One wheel in a servo's gear train has to mesh well below the place where it is carried. Datum: its axis, z = 0 at the top face of the gear beneath.

Its driver has 11 teeth, module 0.3, 20°, profile shift +0.4, at 9.0 mm centre distance, with full teeth up to z = 1.9. A gear 6.0 mm across turns on the driver's axis from z = 2.2 upward. Round our own axis stands a fixed hood, 7.4 mm across, up to z = 5.2, topped by a bush whose thrust face is at z = 5.6.

The wheel must turn a pinion whose stub stands on that face up to z = 7.2: 12 teeth, module 0.3, shift +0.5, turned down to 3.8 mm, with a finished bore that mustn't be squeezed. Another wheel sweeps over us at z = 7.5. Stalled, we carry 0.28 N m; running, up to 748 rpm, greased. Yearly need: 50,000.

Since the hood fills the middle, the wheel becomes a bell: teeth at the open lower rim, the pinion's socket in the crown. It is turned from stainless 420 bar and hollowed from below, then broached, hobbed and hardened.

The 9.0 mm centres ask for 60 teeth in all, so this wheel has 49, with a shift of -0.4 and tips at 15.06 mm. They are 1.6 mm wide, from z = 0.3 to 1.9, which leaves 0.3 mm to the gears below and above. At 0.28 N m they carry 38 N.

The bell is 8.0 mm inside, 0.3 mm clear of the hood, and 10.0 mm outside, 1 mm clear of the neighbouring gear. It is 6.9 mm high and ends 0.3 mm under the wheel above.

The hollow stops 0.1 mm above the thrust face, so only the pinion runs on the bush. The crown's toothed bore follows the stub with 0.02 mm of play on each side, filled with retaining compound.

The model, in FreeCAD:

```python
"""Wheel 2, from its underside at z = 0, which lies 0.3 mm above the top face of the gear beneath."""

import math
import FreeCAD as App
import Part
from FreeCAD import Vector

STAGES = {1: (0.3, 9, 50, 0.5), 2: (0.3, 11, 49, 0.4), 3: (0.3, 12, 48, 0.5), 4: (0.4, 12, 43, 0.5)}
PRESSURE_ANGLE = 20
THINNING = {1: (0.015, 0.045), 2: (0.015, 0.015), 3: (0.012, 0.012), 4: (0.01, 0.01)}
STUB_LENGTH = {1: 1.1, 2: 1.6, 3: 2.8}
STUB_D = {1: 3.5, 2: 3.8, 3: 5.2}
STUB_PLAY = 0.04  # filled with retaining compound, which cures in a centring jig: a press fit would close the bore on its pin
WHEEL_FACE = {1: 1.1, 2: 1.6, 3: 2.7}
BELL_D, BELL_BORE, BELL_H, BELL_CHAMFER = 10.0, 8.0, 6.9, 0.4
BELL_HOLLOW = BELL_H - STUB_LENGTH[2] + 0.1  # only the pinion's stub runs on the bush


def toothed(teeth, module, shift, thinning, tip_d=None):
    """Involute teeth, the first on +X; tip_d tops them."""
    alpha = math.radians(PRESSURE_ANGLE)
    pitch_r = module * teeth / 2
    base_r, root_r = pitch_r * math.cos(alpha), pitch_r + module * (shift - 1.25)
    tip_r = tip_d / 2 if tip_d else pitch_r + module * (shift + 1)

    def flank(r, side):
        roll = math.acos(min(base_r / r, 1))
        half = (math.pi / 2 + 2 * shift * math.tan(alpha) - thinning / module) / teeth + math.tan(alpha) - alpha - math.tan(roll) + roll
        return Vector(r * math.cos(half), side * r * math.sin(half), 0)

    def turned(point, angle):
        return App.Rotation(Vector(0, 0, 1), angle).multVec(point)

    step, waist_r = 360 / teeth, base_r + 0.4 * (tip_r - base_r)
    tooth = [
        Part.LineSegment(flank(root_r, -1), flank(base_r, -1)),
        Part.Arc(flank(base_r, -1), flank(waist_r, -1), flank(tip_r, -1)),
        Part.Arc(flank(tip_r, -1), Vector(tip_r, 0, 0), flank(tip_r, 1)),
        Part.Arc(flank(tip_r, 1), flank(waist_r, 1), flank(base_r, 1)),
        Part.LineSegment(flank(base_r, 1), flank(root_r, 1)),
        Part.Arc(flank(root_r, 1), turned(Vector(root_r, 0, 0), step / 2), turned(flank(root_r, -1), step)),
    ]
    edges = [curve.toShape().rotated(Vector(0, 0, 0), Vector(0, 0, 1), k * step) for k in range(teeth) for curve in tooth]
    return Part.Face(Part.Wire(edges))


def pinion_teeth(stage, tip_d):
    module, teeth, _, shift = STAGES[stage]
    return toothed(teeth, module, shift, THINNING[stage][0], tip_d)


def wheel_teeth(stage):
    module, _, teeth, shift = STAGES[stage]
    return toothed(teeth, module, -shift, THINNING[stage][1])


def stub_socket(n):
    """The broached bore of wheel n: its pinion's topped teeth, with play for the bond."""
    return pinion_teeth(n + 1, tip_d=STUB_D[n]).makeOffset2D(STUB_PLAY / 2, join=2)


def make_wheel_2():
    # A bell that reaches down round the fixed hood
    bell = Part.makeCylinder(BELL_D / 2, BELL_H)
    rim = [e for e in bell.Edges if e.BoundBox.ZMin > BELL_H - 0.01]
    bell = bell.makeChamfer(BELL_CHAMFER, rim)
    gear = wheel_teeth(2).extrude(Vector(0, 0, WHEEL_FACE[2])).fuse(bell).removeSplitter()
    gear = gear.cut(Part.makeCylinder(BELL_BORE / 2, BELL_HOLLOW))
    return gear.cut(stub_socket(2).extrude(Vector(0, 0, BELL_H)))


result = make_wheel_2()
Part.show(result)
```
